This bolt slides across a robot tool changer and holds the tool half by its hollow spigot. Datum: spigot centre on the bolt's axis; X along the bolt, Z toward the robot, locked state, mm.

- Housing: Ø18 H7 bore at x = -43.5 to -25 and 25 to 50.
- Spigot: walls at |x| = 15 to 25 with an Ø18 H7 cross bore, 0.16 lower than the housing's, open toward +Z by a 13 wide mouth.
- Moved 19 toward -X, the bolt must let the spigot slide off along Z.
- On locking it must lift a 36 kg tool from 2 mm short, then clamp the faces, and not creep back.
- Drive: link 4 thick with R3.75 end, on an Ø4 m6 × 14 pin along Z at x = -27.5, swinging up to 27° to one side; about 900 N.
- Load: 6 kN toward -Z at each of x = ±20.
- Room: x = -34 to 50.
- Greased; 600 a year.

The bolt must be thin in the mouth when open and full when locked, at both spigot walls. It is Ø17.96 with two Ø12.5 waists, which clear the 13 mm mouth by 0.25 mm per side.

Each land begins with a 35° taper and an R12 blend that lift the tool, then a 1° ramp that builds the clamp. That slope is far below friction, so the load cannot push the bolt back. The two profiles are 37.5 mm apart, so both tapers meet their walls together.

Locked, the bolt bears in the housing only at its two ends. It can bend between them, and so acts as the clamp's spring. With 6 kN at each wall, the middle waist sees about 104 N m, or 104,000 / 192 = 540 MPa. Stainless 420 is hardened for this.

It is turned, then form-ground along its whole profile. A 4.5 mm fork takes the link, and a 3.99 mm hole grips the pin.

CAD program (CadQuery, mm):

```python
"""Locking bolt."""

from math import radians, tan
import cadquery as cq

EDGE = 0.5
RUN = 0.04
BOLT_BORE = 18
PIVOT = (-58, 0)
CRANK_R = 9.5
LINK_L = 21
LINK_T = 4
SLOT_W = LINK_T + 0.5
FORK_SEAT_D = 3.99  # press fit of the m6 pin in hardened steel
CRANK_AT = (PIVOT[0] + CRANK_R, 0)
BOLT_PIN_X = CRANK_AT[0] + LINK_L
BOLT_D, WAIST_D, SHOULDER_D = BOLT_BORE - RUN, 12.5, 16.8
BOLT_FROM, BOLT_TO, FORK_FLOOR, FORK_ROOT_R = -33, 49.5, -23, 0.5
LAND_TO, CLAMP_RAMP_L, CLAMP_RAMP = -19.5, 6, 1
TAPER, BLEND_R, WAIST_ROOT_R = 35, 12, 1
WAIST_TO, SHOULDER_L, SHOULDER_R, EASE_TO = 6, 1.3, 1, 12
WAIST_PITCH = 37.5  # to the second waist, so that both tapers meet their lips together


def corner_at(x, y):
    return cq.selectors.NearestToPointSelector((x, y, 0))


def bolt_section():
    """Half the bolt's section, from the fork to the end collar. It bears in the housing only at these two ends."""
    r, waist = BOLT_D / 2, WAIST_D / 2
    ramp = CLAMP_RAMP_L + BLEND_R * tan(radians(TAPER - CLAMP_RAMP) / 2)
    knee_x, knee_r = LAND_TO + ramp, r - ramp * tan(radians(CLAMP_RAMP))
    draw = [(LAND_TO, r), (knee_x, knee_r), (knee_x + (knee_r - waist) / tan(radians(TAPER)), waist), (WAIST_TO, waist)]
    first, second = draw, [(x + WAIST_PITCH, radius) for x, radius in draw]
    shoulder = (WAIST_TO + SHOULDER_L, SHOULDER_D / 2)
    points = [
        (BOLT_FROM, 0), (BOLT_FROM, r - EDGE), (BOLT_FROM + EDGE, r), *first, shoulder, (EASE_TO, r), *second,
        (WAIST_PITCH + WAIST_TO + SHOULDER_L, r), (BOLT_TO - EDGE, r), (BOLT_TO, r - EDGE), (BOLT_TO, 0), (BOLT_FROM, 0),
    ]
    waist_corners = cq.selectors.BoxSelector((BOLT_FROM, waist - 0.1, -1), (BOLT_TO, waist + 0.1, 1))
    return (
        cq.Sketch()
        .polygon(points)
        .vertices(corner_at(*first[1]) + corner_at(*second[1]))
        .fillet(BLEND_R)
        .reset()
        .vertices(waist_corners)
        .fillet(WAIST_ROOT_R)
        .reset()
        .vertices(corner_at(*shoulder))
        .fillet(SHOULDER_R)
        .reset()
    )


bolt = cq.Workplane("XY").placeSketch(bolt_section()).revolve(360, (0, 0, 0), (1, 0, 0))

# Fork for the link
fork_slot = (
    cq.Workplane("XY")
    .box(BOLT_BORE, 2 * BOLT_BORE, SLOT_W)
    .edges("|Y")
    .fillet(FORK_ROOT_R)
    .translate((FORK_FLOOR - BOLT_BORE / 2, 0, 0))
)
pin_seat = cq.Workplane("XY").center(BOLT_PIN_X, 0).circle(FORK_SEAT_D / 2).extrude(BOLT_BORE, both=True)

result = bolt.cut(fork_slot).cut(pin_seat)
```
